Two of these gears sit at either side of an idler in a robot's wrist, one on the incoming shaft and one on the reducer's input.
- Idler: module 1.5, 52 teeth, 20° pressure angle, 10 mm wide. Its axis is 57 mm away.
- Both shafts are 12.01 mm in diameter, with a key 4 mm wide that stands 1.5 mm proud. The gear stays on for life.
- The tighter of the two rooms is 40 mm across and 13 mm long.
- Peak torque 17 N m, 7.6 N m rated, in both directions, at up to 1850 rpm.
- Grease-lubricated and hard to reach, so the teeth should outlast the arm.
- 600 gears a year.

With 57 mm between axes and 52 teeth opposite, 24 teeth remain. The tips reach 39 mm, which just clears the 40 mm room.

That small size makes the load severe. At peak the tooth force is 17.1 / 0.018 = 950 N on a 10 mm face, or about 930 MPa on the flanks before load factors. Tempered steel would pit, so I choose 16MnCr5, hobbed and then case-hardened. The pitch line moves at only 3.5 m/s, slow enough to accept the slight distortion of hardening without ground flanks.

The gear is a plain disc without a hub, so it fits the short room. Its bore is ground after hardening to 11.98, a 0.03 mm press fit. The keyway's roof is 7.8 from the axis and leaves 8 mm of steel below the tooth roots.

CAD program (CadQuery, mm):

```python
"""Lay gear."""

import math
import cadquery as cq


def polar(radius, angle):
    return (radius * math.cos(math.radians(angle)), radius * math.sin(math.radians(angle)))


BACKLASH = 0.04
MODULE, TEETH, FACE = 1.5, 24, 10
BORE = 11.98  # a press fit on a bearing journal

# DIN 6885 A. sunk: its depth in the shaft.
shaft, width, height, sunk = 12, 4, 4, 2.5
floor = shaft / 2 - sunk
roof = floor + height + 0.3


def gap_flank(module, teeth, backlash, tip=1):
    """One side of a tooth gap as (radius, angle from the gap's middle): three points of the root fillet, then two more of the involute."""
    pitch, pressure = module * teeth / 2, math.radians(20)
    base, root = pitch * math.cos(pressure), pitch - 1.25 * module

    def on_flank(r):
        angle = math.acos(min(base / r, 1))
        return r, (math.pi / 2 + backlash) * module / 2 / pitch - (math.tan(pressure) - pressure) + math.tan(angle) - angle

    foot, floor = on_flank(root + 0.42 * module), 0.12 * module / pitch
    flank = [(root, floor), (root + 0.11 * module, 0.33 * floor + 0.67 * foot[1]), foot, on_flank(pitch), on_flank(pitch + tip * module)]
    return [(r, math.degrees(angle)) for r, angle in flank]


def toothed(module, teeth, backlash=BACKLASH):
    """The outline of a gear, with a gap on its X axis."""
    flank, step = gap_flank(module, teeth, backlash), 360 / teeth
    wheel = cq.Workplane("XY").moveTo(*polar(*flank[0]))
    for k in range(teeth):
        rising = [polar(r, k * step + angle) for r, angle in flank]
        falling = [polar(r, (k + 1) * step - angle) for r, angle in flank]
        if k:
            wheel = wheel.lineTo(*rising[0])
        wheel = (
            wheel.threePointArc(rising[1], rising[2])
            .threePointArc(rising[3], rising[4])
            .lineTo(*falling[4])
            .threePointArc(falling[3], falling[2])
            .threePointArc(falling[1], falling[0])
        )
    return wheel.close()


keyway = cq.Workplane("XY").box(roof, width, FACE, centered=(False, True, False))

result = (
    toothed(MODULE, TEETH)
    .extrude(FACE)
    .cut(cq.Workplane("XY").circle(BORE / 2).extrude(FACE))
    .edges(cq.selectors.BoxSelector((-1, -1, -1), (1, 1, FACE + 1)))  # the bore's rims
    .chamfer(0.4)
    .cut(keyway)
)
```
